Twenty welded gantry carriages a year need a top that carries a lifting tower, with 30 kN on it or 60 kN if the ram jams. From its centre (x along travel), it rests on 10 mm walls with outer faces at x ±470, between end plates 1,660 mm apart, and on two 10 mm cross webs with inner faces at y ±515; the tower's 620 × 840 mm foot and a 948 mm arm along y pass down through it, and the tower's flange takes M12 screws at x ±355, y ±110 and ±450, with 12 mm dowels at (355, 0) and (−355, 40). A 160 mm gearbox rises at (370, −615) over four M12 cap screws on a 210 mm circle at 45°, worked from above; M12 screws hold a cable post (x 115, 255; y −720, −560) and air receiver (x −30, 210; y 560, 800), and M6 screws a box at (330, 620 and 780) and earths at (270, 812) and (60, −620).

The tower must drop through this plate and then stand on it, so the opening comes first. It is 640 × 980 mm, which gives the foot 10 mm on each side and the arm 16 mm at each end.

That leaves a strip along each wall. At jam load each side takes 30 kN, 105 mm from the wall's inner face. Over 1,030 mm of length and 15 mm of thickness this is about 80 MPa, which S355 carries. The same 15 mm gives the M12 screws 1.25 diameters of thread, so no nuts are needed inside the closed carriage.

The outline, 940 × 1,660 mm, is laser-cut and welded in. The holes are drilled and tapped afterwards, so welding cannot shift them. The dowel holes are reamed together with the tower's flange.

A 170 mm hole clears the gearbox by 5 mm all round. Four 22 mm holes pass the 18 mm heads of the screws below, and their key.

The model, in FreeCAD:

```python
"""Deck."""

import FreeCAD as App
import Part
from FreeCAD import Vector
import math

DECK_T = 15
DECK_W = 940
END_Y = 830
DECK_WINDOW = (640, 980)  # passes the foot of the ram
TRAVEL_X, TRAVEL_Y, DRIVE_HOLE = 370, -615, 170
KEY_HOLE = 22  # in the deck, over each screw that sets the backlash
FLANGE_CIRCLE = 210
BASE_BOLT_X = 355
BASE_BOLT_Y = (110, 450)
BASE_DOWEL, BASE_DOWELS = (12, 30), [(BASE_BOLT_X, 0), (-BASE_BOLT_X, 40)]
MAST_X = 200
MAST_Y = -640
MAST_FOOT_X = -15
MAST_SCREWS = (140, 160)
BOX = (160, 200, 90)
BOX_AT = (330, 700)
RECEIVER_AT = (90, 680)
RECEIVER_SCREWS = (240, 240)
DECK_EARTHS = [(270, 812), (60, -620)]


def grid(x, y):
    return [(i * x / 2, j * y / 2) for i in (-1, 1) for j in (-1, 1)]


def row(pitch, count):
    return [(k - (count - 1) / 2) * pitch for k in range(count)]


def square_on(circle):
    return grid(circle / math.sqrt(2), circle / math.sqrt(2))


def holes(points, d):
    """Holes straight through a plate that lies in XY."""
    return [Part.makeCylinder(d / 2, DECK_T + 2, Vector(x, y, -1)) for x, y in points]


FLANGE_SCREWS = [(TRAVEL_X + x, TRAVEL_Y + y) for x, y in square_on(FLANGE_CIRCLE)]
BASE_BOLTS = [(i * BASE_BOLT_X, j * y) for i in (-1, 1) for j in (-1, 1) for y in BASE_BOLT_Y]
MAST_BOLTS = [(MAST_X + MAST_FOOT_X + x, MAST_Y + y) for x, y in grid(*MAST_SCREWS)]
BOX_FEET = [(0, y) for y in row(BOX[1] - 40, 2)]
RECEIVER_BOLTS = [(RECEIVER_AT[0] + x, RECEIVER_AT[1] + y) for x, y in grid(*RECEIVER_SCREWS)]

deck = Part.makeBox(DECK_W, 2 * END_Y, DECK_T, Vector(-DECK_W / 2, -END_Y, 0))
window = Part.makeBox(*DECK_WINDOW, DECK_T + 2, Vector(-DECK_WINDOW[0] / 2, -DECK_WINDOW[1] / 2, -1))
window = window.makeFillet(10, [e for e in window.Edges if e.BoundBox.ZLength > DECK_T])

cuts = [window]
cuts += holes([(TRAVEL_X, TRAVEL_Y)], DRIVE_HOLE)
cuts += holes(FLANGE_SCREWS, KEY_HOLE)
cuts += holes(DECK_EARTHS, 6)
cuts += holes(BASE_BOLTS + MAST_BOLTS + RECEIVER_BOLTS, 12)
cuts += holes(BASE_DOWELS, BASE_DOWEL[0])
cuts += holes([(BOX_AT[0] + x, BOX_AT[1] + y) for x, y in BOX_FEET], 6)

result = deck.cut(cuts)
Part.show(result)
```
